The arm carries one rotor of a heavy-lift drone and hides its wiring. All positions are along the arm from the aircraft's centre.

- Root: a socket with a 25.15 mm bore from 149.5 to 188, bonded. At 149.5 the tube stops against a shoulder with a 24.2 mm bore. M3 screw tips enter from above and below at 168.
- Motor mount: a 25.05 mm clamp from 443 to 497. M3 screw tips enter from both sides at 470.
- Wiring: three 3.5 mm leads and their 19 x 9 mm plug pass through the arm. Beyond the mount the leads turn upward to the motor, within 25 mm.

The rotor lifts with 50 N at 470, and the motor should rise no more than about 1.5 mm from the arm's own bending. The screw tips must keep the rotor upright to about a degree. Mass matters, but cost matters more than the last 40 g. It gets knocked about outdoors. 3,600 a year.

The bores call for 25 mm outside. A 1 mm wall leaves a 23 mm bore, and the plug measures 21 mm across its corners, so it passes.

In 7075-T6 the free 282 mm bends 50 x 282³ / (3 x 71,700 x 5,440) = 1.0 mm. Even with the full moment at the root holes the stress is about 41 MPa, or 125 MPa at a hole's edge, against a yield near 500. Carbon would save some 35 g at a higher price.

The tube is stock, sawn and faced to run from 149.5 to 516. A notch 14 mm wide and 11 mm long lets the three leads, side by side, turn up. It is cut through the top and bottom walls, and the cross holes also go right through, so the tube fits either way up.

The holes are 3.1 mm: 0.1 mm of play at 12 mm radius is about half a degree at each end, or one degree in all. Edges are broken at both ends and round the notch, outside and inside, and the tube is anodised. The leads turn up over the notch's bore-side edges, which could chafe them if left sharp: these are broken by 0.3 mm too, before anodising. Between the two breaks 0.4 mm of the 1 mm wall stays.

The model, in FreeCAD:

```python
"""Arm tube. Along X, with the aircraft's centre at its origin."""

import FreeCAD as App
import Part
from FreeCAD import Vector

MOTOR_R = 470
PEG_HOLE = 3.1
EDGE_BREAK = 0.3  # on the root's inner edge, the tip's edges and the notch's outer and bore-side edges
ROOT_R = 168
SOCKET_L = 40
SHOULDER_L = 1.5
TUBE_D, TUBE_WALL = 25, 1  # precision tube, h9
TUBE_FROM, TUBE_TO = ROOT_R - SOCKET_L / 2 + SHOULDER_L, 516
NOTCH_W, NOTCH_L, NOTCH_FILLET = 14, 11, 3.5
ROOT_BREAK = 0.2  # leaves the tube's end a land on the socket's shoulder

# Half section with the broken edges, revolved about X
outer_r = TUBE_D / 2
inner_r = outer_r - TUBE_WALL
profile = Part.makePolygon([
    Vector(TUBE_FROM, inner_r + EDGE_BREAK, 0),
    Vector(TUBE_FROM + EDGE_BREAK, inner_r, 0),
    Vector(TUBE_TO - EDGE_BREAK, inner_r, 0),
    Vector(TUBE_TO, inner_r + EDGE_BREAK, 0),
    Vector(TUBE_TO, outer_r - EDGE_BREAK, 0),
    Vector(TUBE_TO - EDGE_BREAK, outer_r, 0),
    Vector(TUBE_FROM + ROOT_BREAK, outer_r, 0),
    Vector(TUBE_FROM, outer_r - ROOT_BREAK, 0),
    Vector(TUBE_FROM, inner_r + EDGE_BREAK, 0),
])
tube = Part.Face(profile).revolve(Vector(0, 0, 0), Vector(1, 0, 0), 360)

# Notch across the tip
notch = Part.makeBox(2 * NOTCH_L, NOTCH_W, 2 * TUBE_D, Vector(TUBE_TO - NOTCH_L, -NOTCH_W / 2, -TUBE_D))
notch = notch.makeFillet(NOTCH_FILLET, [e for e in notch.Edges if e.BoundBox.ZLength > TUBE_D])
tube = tube.cut(notch)
bore, skin = sorted(tube.Faces, key=lambda f: f.Area)[-2:]
notch_edges = [
    e for e in bore.Edges + skin.Edges
    if e.CenterOfMass.x > MOTOR_R and abs(e.CenterOfMass.y) < NOTCH_W / 2 + 0.01
]
tube = tube.makeChamfer(EDGE_BREAK, notch_edges)

# Peg holes: along Z at the root, along Y at the motor
root_peg = Part.makeCylinder(PEG_HOLE / 2, 2 * TUBE_D, Vector(ROOT_R, 0, -TUBE_D))
motor_peg = Part.makeCylinder(PEG_HOLE / 2, 2 * TUBE_D, Vector(MOTOR_R, -TUBE_D, 0), Vector(0, 1, 0))
tube = tube.cut(root_peg).cut(motor_peg)

result = tube
Part.show(result)
```
